Two halves of a robot's ABS body cover meet at a seam on each flank. Beside the seam, each half needs a hidden fixing to the flat deck inside.

Positions are from one deck thread, at the deck's top face.

- Deck: one M5 thread, screwed from above.
- Cover: its inner face is 35.5 mm outboard of the thread at deck level, 30.7 mm at 15 mm up and 25.8 mm at 30 mm up. Along the robot it is straight over the length of the part, but closes in by 2° away from the seam, on both halves.
- The thread is 24 mm from the seam, and the part must not cross the seam.
- No hole may show outside.
- A 150 N push or pull on the flank.
- The same part should serve left and right, front and rear: 400 a year.

One shape can serve all four places if its section is the same along its length, because then it has no hand. Turned 2° on its one screw, to one side or the other, it lies along the wall. It is 28 mm long, 14 mm each side of the screw, which keeps it 9.7 mm from the seam when turned.

The outboard face follows the wall's slight curve through the three given points, less a thin glue line. PA12 printing makes that curve at no extra cost, and 400 small parts fill a build without any tool.

A 10 mm foot with a 5.5 mm hole takes the screw. The upright rises 30 mm, and its inner face starts 8 mm from the screw's axis, which leaves room for an M5 button head. The glued face measures about 28 × 31 mm, so 150 N means 0.17 MPa.

CAD program (CadQuery, mm):

```python
"""Side lug."""

import math
import cadquery as cq

CHASSIS = ((100, 322, -432, 446, 2.75, 3.1), (200, 313, -440, 452, 2.75, 3.1), (290, 293, -438, 454, 2.85, 3.2), (370, 268, -424, 448, 2.95, 3.4))
SEAM_Y, WALL = 20, 3
DRAFT = 2  # at the seam
BOND = 0.05
CLEAR = {3: 3.4, 4: 4.5, 5: 5.5, 6: 6.6, 8: 9, 10: 10.5}
TRAY_TOP = 320
DECK_T = 6
DECK_Z = TRAY_TOP + DECK_T
LUG_X = 243
LUG_Y = 24
LUG_T = 10
LUG_W = 28


def skin_point(rows, z, bearing, side):
    """A point of the skin. Bearing: 0 right, 90 ahead, -90 astern."""
    weights = [math.prod((z - q[0]) / (r[0] - q[0]) for q in rows if q is not r) for r in rows]
    half, tail, nose, full_tail, full_nose = (sum(w * r[k] for w, r in zip(weights, rows)) for k in range(1, 6))
    depth, n = (nose - SEAM_Y, full_nose) if side > 0 else (SEAM_Y - tail, full_tail)
    c, s = math.cos(math.radians(bearing)), math.sin(math.radians(bearing))
    reach = (abs(c) ** n + abs(s) ** n) ** (-1 / n)
    return cq.Vector((half - math.tan(math.radians(DRAFT)) * depth * s * reach * side) * c * reach, SEAM_Y + depth * s * reach, z)


def skin_normal(rows, z, bearing, side):
    p = skin_point(rows, z, bearing, side)
    return (skin_point(rows, z, bearing + 0.01, side) - p).cross(skin_point(rows, z + 0.01, bearing, side) - p).normalized()


def under_skin(rows, z, bearing, side, depth):
    n = skin_normal(rows, z, bearing, side)
    return skin_point(rows, z, bearing, side) - cq.Vector(n.x, n.y, 0) * (depth / (1 - n.z ** 2))


x = LUG_X
z = DECK_Z
hole = CLEAR[5]

lean = LUG_Y * math.tan(math.radians(DRAFT))
wall = [(under_skin(CHASSIS, z + up, 0, 1, WALL + 2 * BOND).x - lean - x, up) for up in (0, 15, 30)]
lug = (
    cq.Workplane("XZ")
    .moveTo(*wall[0])
    .threePointArc(wall[1], wall[2])
    .lineTo(10, 30)
    .lineTo(8, LUG_T)
    .lineTo(-9, LUG_T)
    .lineTo(-9, 0)
    .close()
    .extrude(LUG_W / 2, both=True)
)
lug = lug.cut(cq.Workplane("XY").circle(hole / 2).extrude(LUG_T))

result = lug
```
